- Sets the height of a four-digit clock display over its circuit board, and keeps it square while it is soldered.
- Display module: 27 x 14 mm and 8 mm deep. Its face must stand 14 mm in front of the board.
- Pins: twelve, 0.6 mm thick, in two rows 10.16 mm apart at 2.54 mm pitch, centred on the module. They run on into the board.
- A driver chip is soldered to the board between the rows. Keep 4 mm clear above the board there.
- A tray round the display leaves 40 x 18 mm of room.
- Load: the module's 3.5 g, and a finger's pressure during soldering. Dry indoor use.
- 100,000 a year.

The height follows from the display: 14 − 8 = 6 mm. A solid block would sit on the driver chip, so I make a box that is open toward the board. Its 1.1 mm top carries the module and leaves 4.9 mm inside, more than the 4 mm asked for.

The rim is 19 x 14.2 mm. That puts the walls outside both pin rows and gives the module a wide, square foot, well inside the tray. Twelve 1 mm holes in the top take the 0.6 mm pins, so the spacer slips on by hand and the pins keep it in place. Nothing else has to fasten it.

It is a small injection moulding in ABS, with 1° of draft inside and out so that it leaves the core.

The part in CadQuery (millimetres):

```python
"""Digit spacer. Slipped over the digit module's pins, it sets the module's height over the board and bridges its driver. It stands on the board at z = 0, and the module lies on its top."""

import cadquery as cq

DRAFT = 1.0
DIGITS = (27, 14, 8, 56.2, -28.5)  # the module's width, height and depth; then, in the whole product's axes, z of its middle and y of its face
DIGIT_SPACER = (19, 14.2, 1.1, 1)
DIGIT_PINS = [(2.54 * (k - 2.5), row * 5.08) for row in (-1, 1) for k in range(6)[::-row]]
CHEST_Y = -14.5  # y of the circuit board's front face, in the whole product's axes

wide, high, wall, hole = DIGIT_SPACER
tall = CHEST_Y - DIGITS[4] - DIGITS[2]

outline = cq.Sketch().rect(wide, high).vertices().fillet(wall + 0.4).reset()
opening = cq.Sketch().rect(wide - 2 * wall, high - 2 * wall).vertices().fillet(0.4).reset()
cavity = cq.Workplane("XY").placeSketch(opening).extrude(tall - wall, taper=DRAFT)

spacer = (
    cq.Workplane("XY")
    .placeSketch(outline)
    .extrude(tall, taper=DRAFT)
    .cut(cavity)
    .faces(">Z")
    .workplane(origin=(0, 0, tall))
    .pushPoints(DIGIT_PINS)
    .hole(hole, depth=wall + 0.1)
)

result = spacer
```
